- The core of a robot's drive wheel: it links axle and tyre.
- Datum: the wheel's side face that looks away from its gear case; depths run toward the case.
- Tyre: soft, 70 mm outside, 20 mm wide, 7.5 mm thick, moulded onto the hub.
- Axle: 6 mm shank with a hexagonal head, 9 mm across flats, lying from 0.2 to 3 mm deep. A clip beyond the bearings keeps it in place.
- Bearing: inner ring 8.2 mm outside, face at 8.5 mm.
- The case's bearing boss, 17 mm diameter, starts at the same depth and must fit inside the wheel. The case wall is at 21.5 mm.
- Loads: 23 N of weight, 0.65 N m peak torque, knocks from door sills.
- Dust, hair and damp floors.
- Two per robot, 60,000 a year.

Since the bearing boss must fit inside the wheel, the hub is a cup: a closed web 2.6 mm thick, and a rim 55 mm across and 20 mm wide. The rim turning round the boss also makes a longer path for hair on its way to the bearing.

Torque enters through a hexagonal pocket, 9.1 mm across flats and 3 mm deep. At 0.65 N m each flat takes about 63 N on half its length, a mean pressure near 9 MPa. Glass-filled PA6 bears that, and it stands the heat when the TPU tyre is moulded on.

A central neck, 8.2 mm across, reaches 8.5 mm deep and rests on the bearing's inner ring only. The axle's head keeps the hub against it. Six ribs, 1.2 mm thick, stiffen the web against side knocks. The cup opens one way, so a plain two-part tool makes it.

The model, in build123d:

```python
"""Wheel hub. The axle lies on z, and z = 0 is the gear case's wall; the datum face is at z = -21.5, and depths run toward +z."""

import math
from functools import cache
from build123d import *

ADD = Mode.ADD
CUT = Mode.SUBTRACT
DRAFT, LEAST_DRAFT = 1, 0.6
PLATE = 2
WELL_WALL = 2.6
TRACK = 235
WHEEL_D = 70
WHEEL_W = 20
TYRE_T = 7.5
ARM_Y = 129
AXLE_D = 6
AXLE_HEX = 9
AXLE_BEARINGS = (-13, -3)
B686 = (6, 13, 5, 8.2)


def polar(r, angle, about=(0, 0)):
    return about[0] + r * math.cos(math.radians(angle)), about[1] + r * math.sin(math.radians(angle))


def outline(points, r=0):
    with BuildSketch() as sketch:
        Polygon(*points, align=None)
        if r:
            fillet(sketch.vertices(), r)
    face = sketch.face()
    return face if face.normal_at().Z > 0 else -face


def rect(x0, x1, y0, y1, r=0):
    return outline([(x0, y0), (x1, y0), (x1, y1), (x0, y1)], r)


def disc(d, at=(0, 0)):
    return Face(Wire.make_circle(d / 2, Plane((*at, 0))))


def hexagon(across_flats):
    return outline([polar(across_flats / math.sqrt(3), 60 * k) for k in range(6)])


def tapered(face, z0, z1, draft=DRAFT):
    """The face drawn from z0 to z1, getting smaller toward z1."""
    solid = Solid.extrude(face, (0, 0, abs(z1 - z0)))
    if draft:
        solid = solid.draft([f for f in solid.faces() if abs(f.normal_at().Z) < 0.5], Plane.XY, draft)
    return Pos(0, 0, z0) * (solid if z1 > z0 else solid.mirror(Plane.XY))


def both(solid):
    return [solid, solid.mirror(Plane.XZ)]


def rise(faces, z0, z1, mode=ADD, draft=DRAFT, on=Plane.XY, pair=False):
    """Extrudes with draft from z0 to z1 of the plane; pair repeats it mirrored in the XZ plane."""
    solids = [on.location * tapered(face, z0, z1, draft) for face in (faces if isinstance(faces, list) else [faces])]
    add([copy for solid in solids for copy in (both(solid) if pair else [solid])], mode=mode)


def posts(spots, d, z0, z1, mode=ADD, draft=DRAFT, on=Plane.XY):
    rise([disc(d, at) for at in spots], z0, z1, mode, draft, on)


def holes(spots, d, z0, z1, on=Plane.XY):
    posts(spots, d, z0, z1, CUT, 0, on)


def rod(d, z0, z1, at=(0, 0), draft=0):
    return tapered(disc(d, at), z0, z1, draft)


WHEEL_Z0 = (TRACK - WHEEL_W) / 2 - ARM_Y
AXLE_HEAD = (WHEEL_Z0 + 0.2, WHEEL_Z0 + 3)


def hub_rim():
    return rod(WHEEL_D - 2 * TYRE_T, WHEEL_Z0, WHEEL_Z0 + WHEEL_W, draft=LEAST_DRAFT)


@cache
def make_wheel_hub():
    web = WHEEL_Z0 + WELL_WALL
    with BuildPart() as hub:
        add(hub_rim())
        posts([(0, 0)], WHEEL_D - 2 * TYRE_T - 7, WHEEL_Z0 + WHEEL_W, web, CUT, LEAST_DRAFT)
        add([rod(14.4, web, AXLE_HEAD[1] + PLATE, draft=DRAFT), rod(B686[3], web, AXLE_BEARINGS[0]),
             *[Rot(0, 0, 60 * k + 30) * tapered(rect(6.5, WHEEL_D / 2 - TYRE_T - 1, -0.6, 0.6), web, AXLE_HEAD[1] + 1.8) for k in range(6)]])
        rise(hexagon(AXLE_HEX + 0.1), WHEEL_Z0, AXLE_HEAD[1], CUT, 0)
        holes([(0, 0)], AXLE_D + 0.1, WHEEL_Z0, 0)
    return hub.part


result = make_wheel_hub()
```
